- A see-through sight on top of each grip of a toy controller; the player looks at the boxer through it.
- It mounts on a small upright neck, 3 mm wide and 5.2 mm from front to back.
- Datum: a hexagonal hole, 2.4 mm across the flats, that runs sideways through the neck. The neck's top is 2.4 mm above the hole's axis, and the grip's surface about 2.2 mm below it.
- The same piece must fit both grips.
- Nothing limits its height or width above the neck.
- It will be knocked when the controller is dropped.
- The child fits it by hand; 120,000 a year.

It must be clear and survive a drop, so it is polycarbonate; acrylic would be clear but brittle.

The body is a plate 1.8 mm thick and 14.8 mm high, narrowing from 16.1 mm at the foot to 8.8 mm at the top. Both faces are recessed, which leaves a 1.1 mm window in a stiffer frame.

The hole runs sideways, so the sight has to drop over the neck and then slide. Its notch is 10.1 mm wide for that: with the plate 3 mm to one side, the 2.8 mm peg on one leg clears the neck, and the other leg passes it with 0.1 mm to spare. The notch's bevelled corners leave only 9.2 mm at the height of the neck's top. A notch 9.2 mm wide leaves 8.3 mm there, so that leg catches the neck by 0.35 mm and the plate stops about 0.5 mm too high. A boss of 3.6 mm diameter carries the peg across the notch. The peg is 2.47 mm, tight in the hexagon. The legs end 1.6 mm below the axis, clear of the grip. Peg and boss lie in the parting plane, so the mould pulls straight.

The part in OpenSCAD (millimetres):

```openscad
// Sight.
// A framed plate. Its notch stands over the grip's neck, and a peg on one leg goes into that from the side.

$fn = 96;

DRAFT = 1;
LAND = 2.9;   // longest straight wall without draft
PLAY = 0.2;   // on the diameter of a pivot, and beside it
TIGHT = 0.07; // on the diameter of a pressed peg
LEAD = 0.3;   // lead-in chamfer
PEG = 2.4;
SLOPE = tan(DRAFT);

SIGHT_NECK = [1.5, 2.4];
half = SIGHT_NECK[0];
high = SIGHT_NECK[1];
notch = half + LAND + 0.65; // beside the neck's top, the bevels take 0.45 of this

thick = 0.9; // to each side of the parting plane
edge = 0.3;  // chamfer around the plate
foot = -1.6; // lower end of the legs
web = 0.55;  // floor of the pockets, from the parting plane
eps = 0.001;

// Distance from the parting plane, and how far the walls have drawn in there
levels = [
    [0, 0],
    [thick - edge, (thick - edge) * SLOPE],
    [thick, thick * SLOPE + edge]
];

// Corners are [u, v, radius]
frame = paired([[notch + 3, foot, 1.2], [4.4, 13.2, 1.8]]);
window = paired([[5.1, high + 1.6, 0.6], [3.2, 11.8, 0.8]]);

// All corners of a symmetric outline, from those of its right half
function paired(c) = concat(c, [for (i = [len(c) - 1:-1:0]) [-c[i][0], c[i][1], c[i][2]]]);

function toward(a, b) = let (d = [b[0] - a[0], b[1] - a[1]]) d / norm(d);

// Centre of the arc that rounds corner i
function centre(c, i) =
    let (
        n = len(c),
        a = toward(c[i], c[(i + 1) % n]),
        b = toward(c[i], c[(i + n - 1) % n])
    )
    [c[i][0], c[i][1]] + (a + b) * c[i][2] / abs(cross(a, b));

// A convex rounded outline between two levels, each [height, inset]
module tapered(corners, low, high) {
    hull()
        for (i = [0:len(corners) - 1])
            translate(concat(centre(corners, i), [low[0]]))
                cylinder(h = high[0] - low[0], r1 = corners[i][2] - low[1], r2 = corners[i][2] - high[1]);
}

module notch_slice(level) {
    translate([0, 0, level[0]])
        linear_extrude(eps)
            offset(delta = level[1])
                polygon([
                    [notch - 0.6, high + PLAY], [notch, high - 0.6], [notch, foot - 2],
                    [-notch, foot - 2], [-notch, high - 0.6], [-notch + 0.6, high + PLAY]
                ]);
}

module plate() {
    difference() {
        hull()
            for (s = [0, 1], k = [0, 1])
                mirror([0, 0, s])
                    tapered(frame, levels[k], levels[k + 1]);

        for (s = [0, 1])
            mirror([0, 0, s]) {
                for (k = [0, 1])
                    hull() {
                        notch_slice(levels[k]);
                        notch_slice(levels[k + 1]);
                    }
                tapered(window, [web, (1 - web) * SLOPE], [1, 0]);
            }
    }
}

// A round that lies in the parting plane; each shoulder is coned for draft
module lying(start, end, d) {
    rotate([0, 90, 0])
        rotate_extrude()
            polygon([
                [0, start], [d / 2, start + d * SLOPE],
                [d / 2, end - d * SLOPE], [0, end]
            ]);
}

module peg(d = PEG, length = LAND - 0.1) {
    r = (d + TIGHT) / 2;
    rotate([0, -90, 0])
        rotate_extrude()
            polygon([
                [0, -0.6], [r, -0.6], [r, length - LEAD],
                [r - LEAD, length], [0, length]
            ]);
}

module sight() {
    union() {
        rotate([90, 0, 0]) plate();
        lying(half, notch + 1.2, 3.6);
        translate([half, 0, 0]) peg();
    }
}

sight();
```
